The rear wall of a forklift's body, to which the mast is bolted.

- Datum: truck centre line and ground.
- The mast has M16 threads at x ±270 and ±330, at heights of 305 and 900 mm. Fully laden it tips toward the forks with 9.1 kN m, which the two rows of screws resist.
- The wall joins a body floor with its top at 194 mm, and side panels with inner faces 792 mm apart, whose sloping lower edges lie no higher than 279 mm here.
- Below the panels it drops between the sides of a separate frame, also 792 mm apart, and must not rub.
- A deck sheet lies on top, with its underside at 982 mm.
- Two bundles of leads pass at x ±320, height 720 mm, through grommets for 44 mm holes.
- 120 a year, indoor use.

The rows are 595 mm apart, so the upper one pulls with 9.1 / 0.595 = 15.3 kN, half on each side. The screws sit on average 96 mm in from the side panels, which bends the wall with 7.65 kN x 96 mm = 734 N m.

I use 20 mm S235 plate, laser-cut, welded into the body and then drilled for the mast. A 400 mm square window with 50 mm corners lies between the rows. The strip above it is 182 mm high and sees about 60 MPa. In 10 mm plate that would be about 240 MPa, past the steel's yield.

Up to a height of 288 mm the wall is 782 mm wide, which gives 5 mm of room on each side as the body drops into the frame. Above, it widens to 792 mm to meet the side panels for welding. The holes for the mast's screws are 17.5 mm, so the welded parts need not match exactly.

CAD program (build123d, mm):

```python
"""Mast wall, drawn lying flat: x from the truck's centre line, y up from the ground, z through the plate from the mast's side."""

from build123d import *

HALF = 406
WALL = 10
INNER = HALF - WALL
SILL = 184
FENDER_TOP = 283
BAY_FLOOR = SILL + WALL
MAST_WALL_T = 20
STEP_Z = 985
SHEET = 3
CABLE_HOLE = 44
MAST_CABLE_X, MAST_CABLE_Z = 320, 720
MOUNT_TIE_Z, MOUNT_SCREW_X = (305, 900), (-330, -270, 270, 330)
CLEAR = {3: 3.4, 4: 4.5, 5: 5.5, 6: 6.6, 8: 9, 10: 11, 12: 13.5, 16: 17.5}
CUT = Mode.SUBTRACT


def on(z, points):
    return [Pos(x, y, z) for x, y in points]


def outline(*corners):
    """A face through (u, v) or (u, v, radius)."""
    with BuildSketch() as face:
        Polygon(*[c[:2] for c in (corners if sum(a[0] * b[1] - a[1] * b[0] for a, b in zip(corners, corners[1:] + corners[:1])) > 0 else corners[::-1])], align=None)
        for u, v, radius in (c for c in corners if len(c) == 3):
            fillet(face.vertices().sort_by_distance((u, v, 0))[0], radius)
    return face.sketch


def oblong(u0, u1, v0, v1, radius=0):
    return outline(*[(u, v, radius) if radius else (u, v) for u, v in ((u0, v0), (u1, v0), (u1, v1), (u0, v1))])


def rod(diameter, z0, z1, places=(Pos(),), mode=Mode.ADD):
    with Locations(*[place * Pos(0, 0, (z0 + z1) / 2) for place in places]):
        Cylinder(diameter / 2, z1 - z0, mode=mode)


def drill(diameter, depth, places):
    rod(diameter, -depth, 0, places, CUT)


SIDES = (-1, 1)

with BuildPart() as wall:
    right = [(INNER - 5, BAY_FLOOR), (INNER - 5, FENDER_TOP + 5), (INNER, FENDER_TOP + 10), (INNER, STEP_Z - SHEET)]
    with BuildSketch():
        add(outline(*right, *[(-x, z) for x, z in right[::-1]]))
        add(oblong(-200, 200, 400, 800, 50), mode=CUT)
    extrude(amount=MAST_WALL_T)
    drill(CLEAR[16], MAST_WALL_T, on(MAST_WALL_T, [(x, z) for x in MOUNT_SCREW_X for z in MOUNT_TIE_Z]))
    drill(CABLE_HOLE, MAST_WALL_T, on(MAST_WALL_T, [(side * MAST_CABLE_X, MAST_CABLE_Z) for side in SIDES]))

result = wall.part
```
